Between a coil spring and the two jaws of a rivet gun sits a piece that keeps the jaws forward and helps to spread them when the tool opens. The jaws' rear ends are bevelled to suit a cone of 120° included angle and reach out to an 8.6 mm diameter. The piece slides 3.2 mm in an 11 mm bore. The spring, 5.8 mm inside and 7.5 mm outside, presses on it with up to 27 N. Measured rearward from that spring seat with the jaws shut, a 5.5 mm guide hole begins at 17.4 mm and narrows at 23.8 mm. Broken mandrels up to 3 mm thick must fall through the middle into a 4 mm hole behind. Make 50,000 a year; oil and grit are present.

The forces are small, so guidance and the stub's way set the shape: a head with a long hollow stem. The passage is 3.5 mm, wider than the thickest stub and narrower than the next hole, so there is no step to catch on.

The stem is 5.3 mm outside, which fits inside the spring and slides in the guide hole. From the spring seat it is 19.5 mm long. That puts it 2.1 mm into the guide with the jaws shut, and leaves 1.1 mm at the bottom once it has moved back 3.2 mm.

The head is 10.7 mm across and 5 mm long, with 0.15 mm of play each side in its bore. Its front is a 120° cone from a 4.4 mm tip, matching the jaws' bevels. A stepped round piece like this is quickly headed from 23MnB4 wire, then drilled through, and hardened because the jaws rub on its cone.

The part in FreeCAD (millimetres):

```python
"""Jaw pusher. Its cone's tip is at z = 0 and z runs rearward, so the spring seat is at z = 5."""

from math import radians, sin, tan
import FreeCAD as App
import Part
from FreeCAD import Vector


def slope(angle):
    return tan(radians(angle))


BEVEL = 30
PASSAGE = 3.5
ROD_BORE = 5.5
PUSHER_D, PUSHER_TIP_D, PUSHER_HEAD, STEM_D, PUSHER_LENGTH = 10.7, 4.4, 5, ROD_BORE - 0.2, 24.5
PUSHER_SECTION = [(0, 0), (PUSHER_TIP_D / 2, 0), (PUSHER_D / 2, (PUSHER_D - PUSHER_TIP_D) / 2 * slope(BEVEL), 0.3),
                  (PUSHER_D / 2, PUSHER_HEAD, 0.3), (STEM_D / 2, PUSHER_HEAD, 0.2),
                  (STEM_D / 2, PUSHER_LENGTH, 0.4), (0, PUSHER_LENGTH)]


def rounded(*corners):
    points = [Vector(corner[0], 0, corner[1]) for corner in corners]
    curves = []
    start = points[0]
    for i in range(1, len(corners)):
        point = points[i]
        if len(corners[i]) == 3:
            radius = corners[i][2]
            back = (points[i - 1] - point).normalize()
            ahead = (points[(i + 1) % len(points)] - point).normalize()
            half = back.getAngle(ahead) / 2
            first = point + back * (radius / tan(half))
            middle = point + (back + ahead).normalize() * (radius / sin(half) - radius)
            last = point + ahead * (radius / tan(half))
            curves += [Part.LineSegment(start, first), Part.Arc(first, middle, last)]
            start = last
        else:
            curves.append(Part.LineSegment(start, point))
            start = point
    curves.append(Part.LineSegment(start, points[0]))
    return Part.Face(Part.Wire([curve.toShape() for curve in curves]))


def turned(*section):
    return rounded(*section).revolve(Vector(0, 0, 0), Vector(0, 0, 1), 360)


pusher = turned(*PUSHER_SECTION).cut(Part.makeCylinder(PASSAGE / 2, PUSHER_LENGTH + 2, Vector(0, 0, -1)))

result = pusher
Part.show(result)
```
